- Joins a hanging fan rotor to the gear motor's shaft, which points down.
- Datum: top face of the rotor's disc, on the axis; z up.
- Shaft: 25 mm across, end at z = -3, shoulder of 32 mm at z = 47. Its 8 mm key reaches 15.5 mm from the axis, between z = 2 and 42.
- Disc: 3 mm thick, centre hole 40.3 mm, four 9 mm holes on a 72 mm circle, at 45 degrees to the key.
- A clamping washer lies under the disc and must bear on both disc and shaft end; the same four M8 bolts pass through it.
- The rotor must stay up while the bolt in the shaft's end is being fitted. It is lifted on blind, from below.
- Room: blades begin 100 mm from the axis; bolt heads of the gear case hang down to z = 41.7, outside a radius of 50 mm.
- Load: 16 N·m at 225 rpm; rotor about 15 kg.
- Ammonia and damp. 1,000 a year.

Torque, true running and blind fitting shape this part. It is turned from aluminium 6061-T6, with bore and seating face running true to each other, and the keyway is broached.

The barrel is 50 mm across and 46 mm high, 1 mm short of the shaft's shoulder, so it holds the whole key. 16 N·m at 12.5 mm is 1,280 N, about 13 MPa on the key's side.

A flange of 96 x 8 mm carries the four bolts and leaves room for nuts beside the barrel. Below it a 40 mm spigot centres the disc. It is only 2.5 mm deep, so the washer meets disc and shaft end and never the spigot.

A 2 mm chamfer at the top of the bore finds the shaft as the rotor goes up. An M6 set screw on the key, halfway along it, then holds the rotor until the end bolt is in.

The part in CadQuery (millimetres):

```python
"""Hub. Origin: the flange's face on the disc."""

import cadquery as cq

CLEAR_8 = 9
ROTOR_T = 3
SHAFT_D = 25
SHAFT_L = 50
KEY_W = 8
KEYWAY_R = 15.8
HUB_D, HUB_H, HUB_FLANGE_D, HUB_FLANGE_T, HUB_BOLT_R, HUB_LEAD_IN = 50, 46, 96, 8, 36, 2
SPIGOT_D = 40
SPIGOT_H = 2.5
SET_SCREW_D = 6
KEY_Z = SHAFT_L / 2 - ROTOR_T

hub = (
    cq.Workplane("XY")
    .circle(HUB_FLANGE_D / 2)
    .extrude(HUB_FLANGE_T)
    .union(cq.Workplane("XY").circle(HUB_D / 2).extrude(HUB_H))
    .union(cq.Workplane("XY").circle(SPIGOT_D / 2).extrude(-SPIGOT_H))
)

# the chamfer finds the shaft as the rotor is lifted on
hub = hub.faces(">Z").workplane(origin=(0, 0, 0)).cskHole(SHAFT_D, SHAFT_D + 2 * HUB_LEAD_IN, 90)

keyway = cq.Workplane("XY").box(KEYWAY_R, KEY_W, 2 * HUB_H, centered=(False, True, True))
hub = hub.cut(keyway)

hub = (
    hub.faces(">Z")
    .workplane(origin=(0, 0, 0))
    .polarArray(HUB_BOLT_R, 45, 360, 4)
    .hole(CLEAR_8)
)

# set screw, onto the key
set_screw = cq.Workplane("YZ").center(0, KEY_Z).circle(SET_SCREW_D / 2).extrude(HUB_D)
hub = hub.cut(set_screw)

result = hub
```
